An optical module slides into a metal shell on a circuit board; this piece is the shell's bottom and latches the module. Board top is z = 0, board edge x = 0 (inward positive), port centre y = 0.

- Shell: walls 14 mm apart inside and 0.25 thick, mouth at x = -4.5. They take 2 mm lugs at z = 0.3 to 0.6, at x = -2.5, 1, and 4.6 to 29.6 in steps of 5.
- Module: its underside rests at z = 0.55. A ramped post, 2.65 x 2.6 and 0.65 deep, points inward; its flat outer face stops at x = -2.1.
- Board: cut away up to x = 3.5. Solder holes of 1.05 mm at x = 27.1, y = -3.95 and 1.45.
- A connector begins at x = 33.9.

The latch should follow a slightly lifted module, yield under less than 10 N, spring back every time and hold 90 N outward. Yearly need: 400,000.

The latch has to bend often and never set, which decides the material: extra-hard rolled 301 strip, 0.25 mm thick, blanked with the tongue along the grain. Bends have a 1 mm inner radius, since tighter ones would crack it. Tin plating takes the solder.

The tongue is 5.8 mm wide and rises 3.5°, so its catch stands about 0.55 mm into the port and follows a lifted module. The post then bends it 1.2 mm over 9.6 mm. That takes 6 N and gives 3 x 193,000 x 0.25 x 1.2 / (2 x 9.6²) = 940 MPa. I allow 0.3 mm more for release, which makes about 1,180 MPa at most, and only extra-hard strip stands that, with a proof stress of at least 1,275 MPa. Full-hard 301 is sure of only about 965 MPa, so the tongue could set. A lip turned down at 35° leads the post in.

Beside the catch 2.6 mm of width remains: 90 / (2.6 x 0.25) = 138 MPa. Sixteen lugs pass the pull to the walls, at 11 MPa if they share it evenly. Two tails reach the board, and the plate ends at x = 31, clear of the connector.

The part in FreeCAD (millimetres):

```python
"""Cage floor."""

import math

import FreeCAD as App
import Part
from FreeCAD import Vector

CAGE_T = 0.25
CAGE_W = 14 + 2 * CAGE_T
MOUTH_X, STANDOFF = -4.5, 0.3
SLIT, SEAM = 0.4, 0.05
SEAM_Y = CAGE_W / 2 - CAGE_T - SEAM
DATUM_X = 44.2  # rear pin row of the SFP land pattern
FLOOR_TAIL_X = DATUM_X - 17.1
FLOOR_TAIL_YS = (-3.95, 1.45)
TAIL_W = 0.6
TAIL_L = 2.4
LUG_XS, LUG_W = (-2.5, 1, *[4.6 + 5 * i for i in range(6)]), 2  # lugs of the floor, laser-welded to both walls: the front two a side under the wall's lower edge, the others in slots
SPRING_STRIP_R, FLOOR_END = 4 * CAGE_T, 31
FLOOR_Z, FLOOR_TAIL_SHIFT = STANDOFF + CAGE_T / 2, 0.1  # the tails stand back, so that their bends clear the holes' rims
FLOOR_NOTCH_X = FLOOR_TAIL_X - SPRING_STRIP_R - SLIT
TONGUE_W, TONGUE_ROOT, TONGUE_KNEE, TONGUE_RISE = 5.8, 7.5, 7, 3.5  # set 0.55 into the port at its catch, it follows a lifted module
TONGUE_L, LIP_L, LIP_ANGLE = 11.1, 1.9, 35
CATCH = [(MOUTH_X + x, y) for x, y in ((2.4, -1.6), (3, -1.6), (5.4, -0.5), (5.4, 0.5), (3, 1.6), (2.4, 1.6))]  # for the SFP latch post, 2.65 x 2.6


def bent(path, thickness, radius):
    """The section of a strip whose middle follows the path, with this inner bend radius."""
    points = [Vector(x, 0, z) for x, z in path]
    middle_r = radius + thickness / 2

    def beside(point, direction):
        """The point on the strip's right-hand side, seen along the direction."""
        return point + Vector(direction.z, 0, -direction.x) * (thickness / 2)

    edges = []
    first = last = beside(points[0], (points[1] - points[0]).normalize())
    # Up one side of the strip and back along the other
    for side in (points, points[::-1]):
        if side is not points:
            end = beside(side[0], (side[1] - side[0]).normalize())
            edges.append(Part.LineSegment(last, end).toShape())
            last = end
        for before, corner, after in zip(side, side[1:], side[2:]):
            d0, d1 = (corner - before).normalize(), (after - corner).normalize()
            half = d0.getAngle(d1) / 2
            setback = middle_r * math.tan(half)
            inset = middle_r * (1 / math.cos(half) - 1)
            start = beside(corner - d0 * setback, d0)
            middle = beside(corner + (d1 - d0).normalize() * inset, (d0 + d1).normalize())
            end = beside(corner + d1 * setback, d1)
            edges.append(Part.LineSegment(last, start).toShape())
            edges.append(Part.Arc(start, middle, end).toShape())
            last = end
        end = beside(side[-1], (side[-1] - side[-2]).normalize())
        edges.append(Part.LineSegment(last, end).toShape())
        last = end
    edges.append(Part.LineSegment(last, first).toShape())
    return Part.Face(Part.Wire(edges))


def toward(start, length, angle):
    a = math.radians(angle)
    return start[0] + length * math.cos(a), start[1] + length * math.sin(a)


def floor_plate():
    """The flat part of the cage's floor, with its lugs, and notches for tongue and tails."""

    def sheet(x, y, length, width):
        return Part.makeBox(length, width, CAGE_T, Vector(x, y - width / 2, STANDOFF))

    plate = sheet(MOUTH_X, 0, FLOOR_END - MOUTH_X, 2 * SEAM_Y).multiFuse(
        [sheet(x - LUG_W / 2, 0, LUG_W, CAGE_W) for x in LUG_XS]
    )
    tongue_notch = sheet(MOUTH_X, 0, TONGUE_ROOT - MOUTH_X, TONGUE_W + 2 * SLIT)
    plate = plate.removeSplitter().cut(tongue_notch)
    for y in FLOOR_TAIL_YS:
        plate = plate.cut(sheet(FLOOR_NOTCH_X, y, FLOOR_END, TAIL_W + 2 * SLIT))
    return plate


knee, x = (TONGUE_KNEE, FLOOR_Z), FLOOR_TAIL_X + FLOOR_TAIL_SHIFT
crest = toward(knee, TONGUE_L, 180 - TONGUE_RISE)

# Latch tongue with its lead-in lip and catch
tongue = bent(
    [(TONGUE_ROOT, FLOOR_Z), knee, crest, toward(crest, LIP_L, 180 - TONGUE_RISE + LIP_ANGLE)],
    CAGE_T,
    SPRING_STRIP_R,
).extrude(Vector(0, TONGUE_W, 0))
tongue.translate(Vector(0, -TONGUE_W / 2, 0))
outline = Part.makePolygon([Vector(px, py, FLOOR_Z - CAGE_T) for px, py in CATCH + CATCH[:1]])
catch = Part.Face(outline).extrude(Vector(0, 0, 2 * CAGE_T))
catch.rotate(Vector(TONGUE_KNEE, 0, FLOOR_Z), Vector(0, 1, 0), TONGUE_RISE)
floor = floor_plate().fuse(tongue).cut(catch)

# Solder tails
for y in FLOOR_TAIL_YS:
    tail = bent(
        [(FLOOR_NOTCH_X, FLOOR_Z), (x, FLOOR_Z), (x, -TAIL_L)],
        CAGE_T,
        SPRING_STRIP_R,
    ).extrude(Vector(0, TAIL_W, 0))
    tail.translate(Vector(0, y - TAIL_W / 2, 0))
    floor = floor.fuse(tail)

result = floor.removeSplitter()
Part.show(result)
```
